Seven wire tails leave the side of a transformer's high-voltage coil, and leads are welded to them in place. This part shields the winding from that heat, then stays in the hot oil as insulation.

- Seat: a flat on the coil, 100 mm wide, between end rings 265 mm apart. Beyond it the coil curves away at 141 mm radius.
- Tails: the winding's own wire, up to 2.25 mm thick over its enamel, doubled; each pair is drawn as one 3 mm round. From the middle of the flat, across and up, they leave at (-39.3, 108.5), (-23.6, 99.5), (-7.9, 29.8), (7.9, 11.8), (23.6, -49), (39.3, -76) and (50, -108.5) mm.
- The first six turn upward outside the flat. The last turns sideways and ends at 74 mm across.
- The welded wires come within 10.5 mm of the flat.
- The tails are already bent when the part is fitted, from above.
- 600 a year.

The tails are in place first, so the guard has to slide down behind them. That gives a flat sheet with seven slots, all open at the bottom.

- **Slots.** Each is 6.5 mm wide and ends 3.25 mm above the middle of its tail. The tails that turn up therefore have uncut board behind them. The two wires of a tail, side by side, measure up to 4.5 mm, which leaves 1 mm a side, and as much above them if they lie one over the other. Slots of 5 mm would leave only 0.25 mm a side, and a tail slightly out of line would catch. The narrowest strip between two slots is 4.2 mm wide, still more than the board's thickness.
- **Thickness, 3 mm.** It leaves 7.5 mm between the board and the welded wires, enough to tape them afterwards.
- **Width, 156 mm.** The edge lies 78 mm from the middle, past the end of the sideways tail at 74 mm, so the weld there is covered too.
- **Height, 265 mm.** It fills the space between the end rings. Above the longest slot 20.75 mm of board remains and holds the strips together.

Pressboard withstands hot oil and insulates when soaked with it. All three coils take the same outline, so one cutting die serves 600 pieces a year.

CAD program (build123d, mm):

```python
"""Tap guard."""

from math import radians, sin, tan
from build123d import *

TAP_TURNS = 35
TURN_PITCH = 2.25
TAP_GAP, TAIL_BEND, TAIL_LAP, STAR_TAIL_Y = 9, 6, 28, 50  # the outer layer leaves a gap at each tap of the layer under it
LIMB_PITCH = 300
LIMBS = (-LIMB_PITCH, 0, LIMB_PITCH)
COIL_H = 265
HV_R0 = 103
END_COLLAR_H = 20
GUARD_W = 156
GUARD_T = 3
HV_H = COIL_H - 2 * END_COLLAR_H
CLEAT_X = -157
TAP_LEAD_D = 3
PAPER_LEAD_D = 8
LEAD_LAP = 18
LEADS_X = CLEAT_X + PAPER_LEAD_D / 2
HV_END_Z = HV_H / 2 - 4
STAR_LAP_Y = STAR_TAIL_Y + TAIL_BEND
MODULE, PINION_TEETH, TAP_TURN, TAP_PLACES = 2, 20, 45, 5
PINION_R = MODULE * PINION_TEETH / 2
TAP_STEP = PINION_R * radians(TAP_TURN)
TAP_PINS = [y + (k - TAP_PLACES / 2) * TAP_STEP for y in LIMBS for k in range(TAP_PLACES + 1)]


def course(corners, radii, closed=False):
    """A line through the corners, rounded at each by its radius."""
    stops = []
    for k, (p, r) in enumerate(zip(corners, radii)):
        if not r:
            stops.append([p])
            continue
        back, on = (corners[k - 1] - p).normalized(), (corners[(k + 1) % len(corners)] - p).normalized()
        half = radians(back.get_angle(on)) / 2
        stops.append([p + back * (r / tan(half)), p + (back + on).normalized() * (r / sin(half) - r), p + on * (r / tan(half))])
    edges = []
    for k, stop in enumerate(stops):
        if len(stop) == 3:
            edges.append(Edge.make_three_point_arc(*stop))
        ahead = stops[(k + 1) % len(stops)][0]
        if (closed or k < len(stops) - 1) and (ahead - stop[-1]).length > 1e-6:
            edges.append(Edge.make_line(stop[-1], ahead))
    return Wire(edges)


def outline(points):
    """A sketch through (u, v); a third number rounds that corner."""
    with BuildSketch(mode=Mode.PRIVATE) as sketch:
        add(Face(course([Vector(*p[:2]) for p in points], [sum(p[2:]) for p in points], closed=True)))
    return sketch.sketch


def tap_root(steps, outer=0):
    """Where a tap leaves the last layer but one, or the outer, from the coil's middle."""
    return HV_END_Z - steps * TAP_TURNS * TURN_PITCH - outer * (steps + 1) * TAP_GAP


def hv_tails():
    """Ways of the six tap tails and the star tail: each is the winding's own wire, doubled, and brought out while its layer is wound."""
    root, x, tails = -HV_R0 - 10, LEADS_X - TAP_LEAD_D, []
    for k, y in enumerate(TAP_PINS[TAP_PLACES + 1:-TAP_PLACES - 1]):
        z, top = tap_root(*divmod(k, 2)), tap_root(k // 2) + TAIL_BEND + TAIL_LAP
        tails.append([(root, y, z), (x, y, z, TAIL_BEND), (x, y, top)])
    return [*tails, [(root, STAR_TAIL_Y, -HV_END_Z), (LEADS_X, STAR_TAIL_Y, -HV_END_Z, TAIL_BEND), (LEADS_X, STAR_LAP_Y + LEAD_LAP, -HV_END_Z)]]


# It slides down behind the tails, and keeps the heat of their welds off the winding; the welds are then taped
w, h, half = GUARD_W / 2, COIL_H / 2, TURN_PITCH + 1  # a tail is two wires side by side, each as thick as the pitch
slots = [corner for (_, y, z), *_ in hv_tails() for corner in ((y - half, -h), (y - half, z + half), (y + half, z + half), (y + half, -h))]
with BuildPart() as p:
    extrude(outline([(-w, -h), *slots, (w, -h), (w, h), (-w, h)]), GUARD_T)

result = p.part
```
